An automatic pipette's barrel hangs from this part, in front of a vertical slide.

- Slide face: four M5 screws in a 46 mm square. Its pattern centre is the datum.
- Barrel axis: vertical, 121 mm in front of the face. The barrel's top flange, 46 mm across, seats from below, 41 above the datum; four M4 threads on a 35 mm circle at 45°.
- The barrel's seal groove, 21.1 mm across, is open at the top. This part must close it.
- A 15.94 mm piston passes through and must touch nothing but the seal.
- Two 6 mm ejector rods pass on either side, 54 mm apart, also without touching.
- Load: if a used tip jams, the ejector pulls the barrel down with up to 400 N, the peak of its drive. No lasting bend is allowed.
- Alcohol wipe; 10 a year.

The jammed tip governs: 400 N at 121 mm from the slide. I fold an angle from 6 mm stainless 304, laser-cut and bent once, 72 wide so that the rods pass through it.

The leg sees 400 x 118 = 47 N m. At its first row of 5.5 mm holes, 61 mm of width remain, so the stress is 47,200 / (61 x 6² / 6) = 129 MPa. That is 37% under the 205 MPa yield of 304. A 4 mm sheet would see 400 x 119 / (61 x 4² / 6) = 293 MPa, 43% over the yield, and bend for good when a tip jams. The plate's top face lies 47 above the datum, which puts the barrel's seat at 41. The barrel takes M4 x 12 screws, and the slide M5 x 25.

The centre bore is 17 mm. It clears the piston by 0.5 mm all round and still covers the seal groove with a 2 mm wide ring, so the barrel needs no separate cap. Rod holes are 8 mm, with 1 mm clearance all round. Four 4.5 mm holes hold the barrel from above.

The model, in CadQuery:

```python
"""Barrel bracket, drawn upside down: z looks down, and the origin lies on the barrel's axis in the plate's top face, 47 above the datum."""

import cadquery as cq

CLEAR = {3: 3.4, 4: 4.5, 5: 5.5, 6: 6.6, 8: 9, 10: 11, 12: 13.5}
SLIDE_HEIGHT = 76
SLIDE_PATTERN = 46
BRACKET_T = 6  # 4 would bend for good when a tip jams
BRACKET_WIDTH = 64
BRACKET_UP = 47  # the barrel's seat lies BRACKET_T lower, 41 above the datum
TOOL_REACH = 45
BARREL_PCD = 35
PISTON = (16, 105)
BARREL_BORE = PISTON[0] + 1  # the piston touches nothing but its seal
EJECTOR_RODS = 54
EJECTOR_ROD = (6, 122)
PIPETTE_BRACKET_WIDTH = 72

reach = SLIDE_HEIGHT + TOOL_REACH
height = BRACKET_UP + BRACKET_WIDTH / 2
radius = BRACKET_T
bend = radius + BRACKET_T

# The plate and its upright leg, which lies against a saddle at y = reach
bracket = (
    cq.Workplane("YZ")
    .moveTo(-PIPETTE_BRACKET_WIDTH / 2, 0)
    .lineTo(reach - bend, 0)
    .tangentArcPoint((reach, bend), relative=False)
    .lineTo(reach, height)
    .lineTo(reach - BRACKET_T, height)
    .lineTo(reach - BRACKET_T, bend)
    .tangentArcPoint((reach - bend, BRACKET_T), relative=False)
    .lineTo(-PIPETTE_BRACKET_WIDTH / 2, BRACKET_T)
    .close()
    .extrude(PIPETTE_BRACKET_WIDTH / 2, both=True)
    .edges("|Z and <Y")
    .fillet(10)
)

slide_holes = (
    cq.Workplane("XZ", origin=(0, reach, BRACKET_UP))
    .rarray(SLIDE_PATTERN, SLIDE_PATTERN, 2, 2)
    .circle(CLEAR[5] / 2)
    .extrude(BRACKET_T)
)
bore = cq.Workplane("XY").circle(BARREL_BORE / 2).extrude(BRACKET_T)
barrel_screws = (
    cq.Workplane("XY")
    .polarArray(BARREL_PCD / 2, 45, 360, 4)
    .circle(CLEAR[4] / 2)
    .extrude(BRACKET_T)
)
ejector_holes = (
    cq.Workplane("XY")
    .pushPoints([(-EJECTOR_RODS / 2, 0), (EJECTOR_RODS / 2, 0)])
    .circle((EJECTOR_ROD[0] + 2) / 2)
    .extrude(BRACKET_T)
)

result = bracket.cut(slide_holes).cut(bore).cut(barrel_screws).cut(ejector_holes)
```
